Design the upright that carries a 1750 mm robot arm. Heights are from the floor, x and y from the upright's axis.

- Stands on a flange at 144 mm and carries a top plate whose underside is at 1389 mm; it is welded to both.
- The flange's nearest bolts are at x ±107, with 18 mm heads that need a key from above.
- The arm tilts it with up to 738 N·m in any direction. This may move the tool by 1 mm at most.
- M5 threads in the face toward −y: a cable cover at x −65 and −1, heights 565 and 1320; a vacuum unit at x 25 and 60, heights 598 and 967.
- One M5 thread toward +x, at y 19, height 1250, for a hose clip.
- A 12 mm peg for a coil of air tube is welded to the face toward −y, at x 0, height 450.
- Indoor use; 400 a year.

Stiffness decides here. I saw 1245 mm from 170 mm square tube with a 5 mm wall, in S235. Its second moment of area is about 15 × 10⁶ mm⁴, so 738 N·m tilts the top by 0.0003 rad and moves the tool 0.5 mm. Stress is only about 4 MPa. A 100 mm tube of the same wall would move it 2.7 mm.

The bolt heads limit the width: their inner edges are 98 mm from the axis. At 85 mm, the tube's face leaves 13 mm for the weld and the key.

A square section gives flat faces for the attached units. The 5 mm wall holds six turns of M5 thread, so all nine screws go straight into it. A round tube would need a pad under each unit.

The part in CadQuery (millimetres):

```python
"""Column."""

import cadquery as cq

COLUMN_TOP = 1400
DECK = 120
PLATE_T = 12
COLUMN_W = 170
COLUMN_WALL = 5
COLUMN_R = 12
COLUMN_Z = DECK + 2 * PLATE_T
TOP_T = PLATE_T - 1
COLUMN_L = COLUMN_TOP - TOP_T - COLUMN_Z
DUCT_X = -33
DUCT_W = 40
DUCT_SCREWS = (565, 1320)
HOSE_CLIP_Y = 45
HOSE_CLIP_Z = 1250
CLIP_EYE = 26
VACUUM, VACUUM_AT = (225, 80, 345), (125, -125, 610)
STRAP_EAR = 24
VACUUM_LUGS = [(x, z) for x in (-100, -65) for z in (-STRAP_EAR / 2, VACUUM[2] + STRAP_EAR / 2)]
TAP_D = 5

duct_screws = [(DUCT_X + side * (DUCT_W / 2 + 12), z) for side in (-1, 1) for z in DUCT_SCREWS]
vacuum_screws = [(VACUUM_AT[0] + x, VACUUM_AT[2] + z) for x, z in VACUUM_LUGS]
hose_clip_place = (HOSE_CLIP_Y - CLIP_EYE, HOSE_CLIP_Z)

width = COLUMN_W
wall = COLUMN_WALL
r = COLUMN_R

bore = (
    cq.Workplane("XY", origin=(0, 0, COLUMN_Z))
    .rect(width - 2 * wall, width - 2 * wall)
    .extrude(COLUMN_L)
    .edges("|Z")
    .fillet(r - wall)
)

tube = (
    cq.Workplane("XY", origin=(0, 0, COLUMN_Z))
    .rect(width, width)
    .extrude(COLUMN_L)
    .edges("|Z")
    .fillet(r)
    .cut(bore)
)

# duct and vacuum screws
tube = (
    tube.copyWorkplane(cq.Workplane("XZ", origin=(0, -width / 2, 0)))
    .pushPoints(duct_screws + vacuum_screws)
    .circle(TAP_D / 2)
    .cutBlind(-wall)
)

# hose clip screw
tube = (
    tube.copyWorkplane(cq.Workplane("YZ", origin=(width / 2, 0, 0)))
    .pushPoints([hose_clip_place])
    .circle(TAP_D / 2)
    .cutBlind(-wall)
)

result = tube
```
